- Finger dial that raises and lowers a wafer scriber's cutter, 0.5 mm a turn over 5.5 mm, and stays where it is left.
- Datum: top of the carriage, which the dial touches at its lowest.
- It runs on a fixed stainless barrel with an M12 x 0.5 thread up to 9 mm and a 9.4 mm nose up to 13 mm.
- A cam plate rests on the dial, 16 mm up at the lowest setting.
- The dial sets the height of a quill by its flange, 11 mm across and 1 mm thick, which must stay clear of the nose. The quill's 9 mm neck passes up to the cam plate. A spring of 11 mm outside diameter pushes the flange up.
- A fixed-angle post stands beside the dial, its near side 10 mm from the axis.
- Load: up to 159 N down from the cam plate.
- Fingers, dust, isopropanol. 200 a year.

One part has to turn on the barrel and also set the height of both quill and cam plate, so I make it a thimble: threaded inside, with a roof on top. The roof lies between the quill's flange and the cam plate and moves both together.

It is 1.5 mm thick. With the 1 mm flange below it, that leaves 0.5 mm over the barrel's nose at the lowest setting. At its rim the load gives 159 / (3.14 x 11.5 x 1.5) = 2.9 MPa. The neck passes through a 9.2 mm hole.

The M12 x 0.5 thread is 11 mm deep. It climbs 0.5 mm in about 37 mm of circumference, a slope of 0.014, so friction holds the setting. An 11.5 mm bore above it takes the flange.

The finger part is 19 mm across, close to the most that the post allows. Below it a 14 mm hub carries a 3 mm zero line next to the carriage. The dial is turned from free-cutting brass and nickel-plated against tarnish from fingers.

The part in OpenSCAD (millimetres):

```openscad
// Height dial. A thimble; its roof lies between the quill's flange and the cam plate.
// The finger part (DIAL_D) is to be knurled; knurl and thread are drawn plain.

$fn = 96;

MARK_DEPTH = 0.25;
PITCH = 0.5;
DIAL_D = 19;
DIAL_H = 11;
DIAL_MARK = 3;
HUB_D = 14;
HUB_H = 5;
ROOF_T = 1.5;
DIAL_THREAD_L = 11;
BARREL_THREAD = 12;
DRIVE_D = 9;
SLIP = 0.2;
EDGE = 0.3;
eps = 0.01;

module pin(d, length, edge = EDGE) {
    rotate_extrude()
        polygon([
            [0, 0],
            [d / 2 - edge, 0],
            [d / 2, edge],
            [d / 2, length - edge],
            [d / 2 - edge, length],
            [0, length]
        ]);
}

// An upright V line on a face that looks along +x.
module zero_line(x, z, length) {
    translate([x, 0, z])
        cylinder(r = MARK_DEPTH, h = length, $fn = 4);
}

module dial() {
    difference() {
        union() {
            translate([0, 0, HUB_H])
                pin(DIAL_D, DIAL_H);
            cylinder(d = HUB_D, h = HUB_H + eps);
        }
        translate([0, 0, -eps]) {
            cylinder(d = BARREL_THREAD, h = DIAL_THREAD_L + eps);
            cylinder(d = BARREL_THREAD - PITCH, h = HUB_H + DIAL_H - ROOF_T + eps);
            cylinder(d = DRIVE_D + SLIP, h = HUB_H + DIAL_H + 2 * eps);
        }
        zero_line(HUB_D / 2, -eps, DIAL_MARK + eps);
    }
}

dial();
```
